Three of these legs carry a 0.6 kg desk lamp and fold down into a hand grip. Each turns on a 2.9 mm screw in a fork 7.05 mm wide, whose cheeks are drawn together to brake it. Taking the pivot as datum, the fork's flat roof is 4 mm above it and stops the open leg at 18° below level. The fork's back wall, 3.6 mm inward, stops the leg when it hangs straight down. The desk is 54 mm below the pivot, and the foot must bear at least 160 mm out. The pivots lie 9.5 mm from a common axis, 120° apart, and the folded legs must not touch. A hand on the lamp puts 9 N on each foot. Indoor use; 600,000 a year.

The foot load makes about 9 × 165 = 1.5 N m at the root, so the leg is moulded in glass-filled nylon (PA6-GF30). A 7 mm tongue fills the fork, and its sloping heel lies flat on the roof when open. Cored by 1.7 mm, the tongue sees about 18 MPa.

Beyond it the leg is a channel open below, with 2 mm walls, three long ribs and six cross ribs, which the core forms. It is 20 mm wide near the root and 15 mm at the foot. The underside is a shallow V. Folded, the three legs meet like slices of a cake, and 20 mm leaves only about 0.2 mm between their edges. The sole is cut at 18° to lie flat on the desk. A side pin in the mould forms the 3 mm eye.

CAD program (CadQuery, mm):

```python
"""Leg. The origin is the pivot; x runs to the foot."""

from math import cos, radians, sin, tan
import cadquery as cq

WALL = 2
DRAFT = 1
FORK = 4
PIVOT_Z = 54
SPLAY = 18
TONGUE = 7
LEG_UNDER, LEG_KEEL, LEG_ROOT, LEG_L, SOLE = 3.6, 2.4, 5.5, 180, 10
LEG_ROWS = [(LEG_ROOT, 19, 5.9, 6.5), (32, 20, 7.5, 2.8), (LEG_L, 15, 6.2, 2.8)]  # along, width, top, corner
SOLE_X = (PIVOT_Z - LEG_UNDER * cos(radians(SPLAY))) / sin(radians(SPLAY))  # where the underside meets the desk
RIB_T, CROSS_RIBS, LONG_RIBS, LEG_EYE = 1.2, (*range(35, 150, 27), 163), (-4.6, 0, 4.6), 3


def slope(angle):
    return tan(radians(angle))


def mirrored(*half, about=0):
    """A closed outline from its right half."""
    return [(about + x, y) for x, y in half] + [(about - x, y) for x, y in reversed(half) if x]


def leg_body(inset):
    sections = []
    for x, width, top, corner in LEG_ROWS:
        half = width / 2 - inset
        points = mirrored((0, -LEG_UNDER - LEG_KEEL - inset), (half, -LEG_UNDER - inset), (half - 0.3, top - inset))
        section = cq.Sketch().polygon([*points, points[0]]).vertices(">Y").fillet(corner - inset)
        sections.append(section.moved(cq.Location((0, 0, x))))
    return cq.Workplane("YZ").placeSketch(*sections).loft(ruled=True)


TOE = (SOLE_X + SOLE * cos(radians(SPLAY)), SOLE * sin(radians(SPLAY)) - LEG_UNDER)
LEG_FOOT = [(SOLE_X - LEG_KEEL / slope(SPLAY), -LEG_UNDER - LEG_KEEL), TOE, (LEG_L, LEG_ROWS[-1][2] - 1.5)]


def leg_pockets():
    start, end, low, high = LEG_ROOT + WALL, TOE[0] - 1, -LEG_UNDER - LEG_KEEL - 1, 7
    rib = [(RIB_T / 2 - 0.08, low), (RIB_T / 2 + 0.07, high)]
    block = (
        cq.Workplane("XZ")
        .polyline([(start, low), (end, low), (end - 0.3, high), (start + 0.3, high)])
        .close()
        .extrude(20, both=True)
    )
    pockets = leg_body(WALL).intersect(block)
    for x in CROSS_RIBS:
        pockets = pockets.cut(cq.Workplane("XZ").polyline(mirrored(*rib, about=x)).close().extrude(20, both=True))
    for y in LONG_RIBS:  # they close in toward the foot
        profile = cq.Wire.makePolygon([cq.Vector(0, v, z) for v, z in mirrored(*rib, about=y)], close=True)
        long_rib = cq.Solid.extrudeLinear(profile, [], cq.Vector(LEG_L, -0.38 * y, 0))
        pockets = pockets.cut(cq.Workplane(obj=long_rib))
    return pockets


def leg_tongue():
    heel = [(x, FORK / cos(radians(SPLAY)) + x * slope(SPLAY)) for x in (LEG_ROOT, 1)]
    web = (
        cq.Workplane("XZ")
        .polyline([(0, 0.2 - LEG_UNDER), (1, -LEG_UNDER), (LEG_ROOT, -LEG_UNDER), *heel, (-1.5, 2.8)])
        .close()
        .extrude(TONGUE, both=True)
    )
    return cq.Workplane("XZ").circle(LEG_UNDER - 0.2).extrude(TONGUE, both=True).union(web)


tongue_sides = (
    cq.Workplane("YZ")
    .polyline(mirrored((TONGUE / 2 + 0.04, -LEG_UNDER), (TONGUE / 2 - 0.08, 7)))
    .close()
    .extrude(LEG_ROOT, both=True)
)
eye = cq.Workplane("XZ").circle(LEG_EYE / 2).extrude(TONGUE, both=True)

# coring of the tongue
coring = (
    cq.Workplane("XY", origin=(0, 0, -LEG_UNDER))
    .center(1.8, 0)
    .rect(7.4, 1.7)
    .extrude(LEG_UNDER + 1.9, taper=DRAFT)
)

# the sole lies flat on the desk
sole = (
    cq.Workplane("XZ")
    .polyline([*LEG_FOOT, (LEG_L - 0.3, 9), (LEG_L + 5, 9), (LEG_L + 5, -9), (LEG_FOOT[0][0], -9)])
    .close()
    .extrude(20, both=True)
)

result = (
    leg_tongue()
    .intersect(tongue_sides)
    .cut(eye)
    .cut(coring)
    .union(leg_body(0))
    .cut(leg_pockets())
    .cut(sole)
)
```
